Seven contacts a motor, 210,000 a year, carry 5 V supply, battery and serial data through the wall of a sealed socket.

Datum: top of the socket's floor, z = 0, z toward the plug.

- Plug contact: takes a 1.1 mm round pin up to z 5.
- Socket floor: 1.5 mm thick, 1.2 mm holes, nearest pins 2.2 mm apart. The pin goes in from the plug side.
- The plug pushes the pin down when it is fitted; the pin must not slide through.
- Potting fills round the pin from the floor to z -6.5.
- A stranded AWG28 lead, about 0.4 mm across, is soldered to the free tail. The tail ends at z -8.
- 0.1 A at most; the signals are small, so contact resistance must stay low for years in warm air.

A round pin with one collar is a heading job: brass C260 wire of 1.1 mm, upset once for the collar and punched at the tail, with almost no scrap. Gold plating over at least 2 µm of nickel keeps the contact good at small signals. The nickel is needed: straight on brass, zinc would creep through the gold in warm air, oxidise and raise the contact resistance.

The collar is 1.6 mm across and 0.6 high. It rests on the floor round a 1.2 mm hole and takes the plug's push, and neighbouring collars stay 0.6 mm apart. Against the pull of unplugging, the potting holds the shank.

The tail has a solder cup, 0.6 mm across and 1.6 deep. It takes the lead with room for solder and leaves 0.25 mm of wall. Nearly all of the cup stands clear of the potting. The tip is tapered over its last 0.4 mm to find the plug's contact.

The model, in CadQuery:

```python
"""Encoder pin."""

import cadquery as cq

PIN_D = 1.1
PIN_UP = 5
PIN_DOWN = 8
PIN_COLLAR = (1.6, 0.6)
PIN_CUP = (0.6, 1.6)


def pin_profile(d, up, down, collar, collar_at=0, cup=None):
    """A headed pin with a collar (across, high), and a solder cup (across, deep) in its tail."""
    r, rim, top = d / 2, collar[0] / 2, collar_at + collar[1]
    tail = [(0, cup[1] - down), (cup[0] / 2, cup[1] - down), (cup[0] / 2, -down)] if cup else [(0, -down)]
    return [*tail, (r, -down), (r, collar_at), (rim, collar_at), (rim, top), (r, top), (r, up - 0.4), (r - 0.15, up), (0, up)]


ENCODER_PIN = pin_profile(PIN_D, PIN_UP, PIN_DOWN, PIN_COLLAR, cup=PIN_CUP)

result = cq.Workplane("XZ").polyline(ENCODER_PIN).close().revolve(360, (0, 0, 0), (0, 1, 0))
```
